A drilling ring is a hollow box of two flat steel plates, one above the other. This part is the box's outer wall along the back, between two clamps.

Angles and distances are from the ring's centre:
- The plates are 81 mm apart. Their outer edges are straight, with normals at 30°, 60°, 90°, 120° and 150°, at 712, 685, 737, 685 and 712 mm.
- The wall must join both plates along this edge and leave at least 8 mm of plate outside it.
- Clamp bodies lie on the 30° and 150° lines. At 690 mm out they reach 52 mm to each side of those lines, and from 640 to 710 mm out their sides close in at 45°; keep 5 mm clear.
- The middle of the inner wall is 501 mm out at 60° and 521 mm at 90°.
- The box may be twisted with 2.7 kN m.
- Seawater and knocks on deck.
- 12 a year.

The wall has to follow five straight edges. Five separate strips would need four more upright welds, so I bend one laser-cut strip of S355 four times, by 30° each. It welds straight to the plates.

The strip is 81 mm high, which also sets the plates' distance. Its middle line runs 16 mm inside the edge. At 12 mm thick, that leaves a 10 mm ledge for the outer fillet weld. The inside bend radius is 30 mm, two and a half times the thickness, which is gentle for this steel.

The ends stop 60 mm from each clamp's line. That is 8 mm from the body, measured square to the line, and 8 × cos 45° = 5.7 mm at the nearest, across the body's slanting side.

Strength is no issue. The narrowest part of the box encloses about 96 × 168 mm, so 2.7 kN m puts 2.7e6 / (2 × 16,100 × 12) = 7 MPa of shear in the wall. Paint goes on after welding.

CAD program (CadQuery, mm):

```python
"""Back outer web."""

import math
import cadquery as cq


def polar(angle, u, v=0):
    """The point u out along that angle and v to the left of it."""
    c, s = math.cos(math.radians(angle)), math.sin(math.radians(angle))
    return (u * c - v * s, u * s + v * c)


def corner(a, b):
    """Where two sides meet. A side is the angle of its normal and its distance from the origin."""
    turn = math.radians(b[0] - a[0])
    return polar(a[0], a[1], (b[1] - a[1] * math.cos(turn)) / math.sin(turn))


def corners(sides, closed=True):
    return [corner(a, b) for a, b in zip(sides, sides[1:] + sides[:closed])]


CLAMP_T, SHIM = 80, 1  # the shim under a clamp is picked from 0.5 to 1.5 to suit the welded gap
GAP = CLAMP_T + SHIM
WEB, WEB_BEND, WEB_IN = 12, 30, 16  # thickness, inside radius, middle of a web from the plate's edge
OUT_LONG, OUT_SHORT, OUT_CROWN = 685, 712, 737
CLAMP_TAIL_ROOM = 60


def back_outer_web(inset):
    """The corners of a line along the web, that far in from the plate's edge."""
    return corners([(120, CLAMP_TAIL_ROOM), (30, OUT_SHORT - inset), (60, OUT_LONG - inset), (90, OUT_CROWN - inset),
                    (120, OUT_LONG - inset), (150, OUT_SHORT - inset), (60, CLAMP_TAIL_ROOM)], False)


def at_bends(points):
    """Picks the edges that stand on the bends of a line, leaving out its two ends."""
    return lambda e: any(math.dist((e.Center().x, e.Center().y), p) < 1 for p in points[1:-1])


outer = back_outer_web(WEB_IN - WEB / 2)
inner = back_outer_web(WEB_IN + WEB / 2)

web = (
    cq.Workplane("XY")
    .polyline(outer + inner[::-1])
    .close()
    .extrude(GAP)
)
web = web.edges("|Z").filter(at_bends(outer)).fillet(WEB_BEND + WEB)
web = web.edges("|Z").filter(at_bends(inner)).fillet(WEB_BEND)

result = web
```
